Two power units in a battery-driven vehicle stand side by side, and this part carries the main current from one to the other. Their terminals are flat, round faces, 12 mm across, tapped M6, at the same height and 37 mm apart. Each is pressed down by an M6 screw with a 12 mm washer, under a rubber cap 14.6 mm across. The current is 127 A for about two minutes at a time, with peaks of 200 A at up to 58.8 V. People work nearby with tools, so live metal shouldn't be exposed between the caps. One piece a year is needed.

Over 37 mm a rigid strip is simpler than a cable with two crimped lugs, and it can't work loose from a crimp. Copper keeps it small. With a section of 14 x 2 mm, 28 mm², its resistance is about 0.023 mΩ. That makes 0.4 W at 127 A and 0.9 W at 200 A.

The terminals are level, so the bar is flat and needs no bend. It is laser-cut from 2 mm sheet. The ends are round, 14 mm across, which covers the whole 12 mm terminal face and stays just within the rubber cap.

The 6.6 mm holes give the M6 screws some play for the units' position. After cutting, the bar is coated for insulation, but its contact faces must stay bare.

CAD program (CadQuery, mm):

```python
"""Fuse bar. Joins the main fuse to the arming socket. Origin: the hole at the socket."""

import cadquery as cq

CLEAR = {2.5: 2.9, 3: 3.4, 4: 4.5, 5: 5.5, 6: 6.6}  # ISO 273 medium
FUSE = (20, 44, 24)
FUSE_AT = (27, 25)
ARMING = (20, 32, 54)
ARMING_AT = (27, -35)
TERMINAL_H = 2
FUSE_POLES = ((0, 15, FUSE[2]), (0, -15, FUSE[2]))
ARMING_POLES = ((0, ARMING[1] / 4, FUSE[2]), (0, -ARMING[1] / 4, ARMING[2]))
BAR_W = 14
BAR_T = 2


def terminals(at, poles):
    """A unit's terminal faces, over the base plate's top."""
    return [cq.Vector(at[0] + x, at[1] + y, z + TERMINAL_H) for x, y, z in poles]


_, FUSE_OUT = terminals(FUSE_AT, FUSE_POLES)
ARMING_IN, _ = terminals(ARMING_AT, ARMING_POLES)

length = FUSE_OUT.y - ARMING_IN.y
bar = (
    cq.Workplane("XY")
    .center(0, length / 2)
    .slot2D(length + BAR_W, BAR_W, 90)
    .extrude(BAR_T)
    .faces(">Z")
    .workplane(origin=(0, 0, 0))
    .pushPoints([(0, 0), (0, length)])
    .hole(CLEAR[6])
)

result = bar
```
